A rail cart's side beam is a welded steel box, 300 mm high, and this part closes its top. The two webs are 8 mm thick and measure 200 mm over their outer faces; a 3 mm cover at each end brings the beam to 2,700 mm. Take the middle of the beam's top as datum, x along it and y outboard. A hand pump is held by four M8 screws at x = 485 and 635, y = 23 and 67. Three 25 mm steel conduits come up through the part at (-945, 45), (-905, 45) and (-925, -10) and are welded there. An 80 mm square post stands at (-925, -30), round the last of them. M6 positions at (1,312, ±55) and (1,332, 65) are kept spare for a cable arm. The beam bends under 11 kN m. Indoor use; 20 a year.

This is the upper flange of the box, so I make it one piece, 2,694 × 200 mm, lying on both webs with its edges flush. The length leaves room for the two 3 mm covers. I choose 8 mm S235, as in the webs. Even if the flanges took all the bending, 11 kN m over 0.292 m is 38 kN, and on 1,600 mm² that is 24 MPa.

The same thickness gives the M8 and M6 screws enough thread in the plate itself, so nothing has to be reached from inside a beam that is by then closed. The conduit holes are 25.4 mm: 0.4 mm lets the bent tubes find their places before they are welded round.

Laser cutting gives the outline and the conduit holes without tooling, which suits 20 a year. The seven threads are then drilled and tapped, and paint follows after the beam is welded.

CAD program (build123d, mm):

```python
"""Far top plate, its underside on z = 0; the datum on the beam's top is at z = 8."""

from build123d import *

GAUGE = 2200
CHASSIS_L = 2700
BEAM_W, BEAM_H, BEAM_Z = 200, 300, 90
BEAM_T = 8  # plate of the side beams
COVER_T = 3
BEAM_L = CHASSIS_L - 2 * COVER_T
BEAM_TOP = BEAM_Z + BEAM_H
MAST_X, MAST_Y = -925, 1110  # the control post on the far beam, and its outer face
ISOLATOR_Z = 660
CASE = (80, 110, 70)
ISOLATOR_ENTRIES = 20
HAND_X = 560
HAND_Y = 1145
HAND_HOLES = [(i * 75, j * 22) for i in (-1, 1) for j in (-1, 1)]
CONDUIT_D = 25
WELD_GAP = 0.4
CONDUIT_TOPS = [*[(MAST_X + k * ISOLATOR_ENTRIES, MAST_Y + CASE[2] / 2, ISOLATOR_Z - CASE[1] / 2 - 1) for k in (-1, 1)], (MAST_X, MAST_Y - 20, BEAM_TOP + 30)]  # the conduits' upper ends: two in the isolator on the post, one inside the post
ANGLE_SCREW_X = 1312
ANGLE_HOLES = 110
SPARE_HOLE = (1332, 65)  # the far beam's three spare holes are shut with screws
SIDES = (-1, 1)  # near, far
CUT = Mode.SUBTRACT


def holes(d, points):
    """Round holes in the open sketch."""
    with Locations(*points):
        Circle(d / 2, mode=CUT)


def flat(length, width, thickness, *drillings, corner=0):
    """A rectangular plate; each drilling is a diameter and its centres."""
    with BuildPart() as plate:
        with BuildSketch():
            RectangleRounded(length, width, corner) if corner else Rectangle(length, width)
            for d, points in drillings:
                holes(d, points)
        extrude(amount=thickness)
    return plate.part


ANGLE_SCREWS = [(ANGLE_SCREW_X, k * ANGLE_HOLES / 2) for k in SIDES]
TOP_TAPS = [*ANGLE_SCREWS, SPARE_HOLE]
HAND_TAPS = [(HAND_X + x, HAND_Y - GAUGE / 2 + y) for x, y in HAND_HOLES]

result = flat(BEAM_L, BEAM_W, BEAM_T, (6, TOP_TAPS), (8, HAND_TAPS), (CONDUIT_D + WELD_GAP, [(x, y - GAUGE / 2) for x, y, _ in CONDUIT_TOPS]))
```
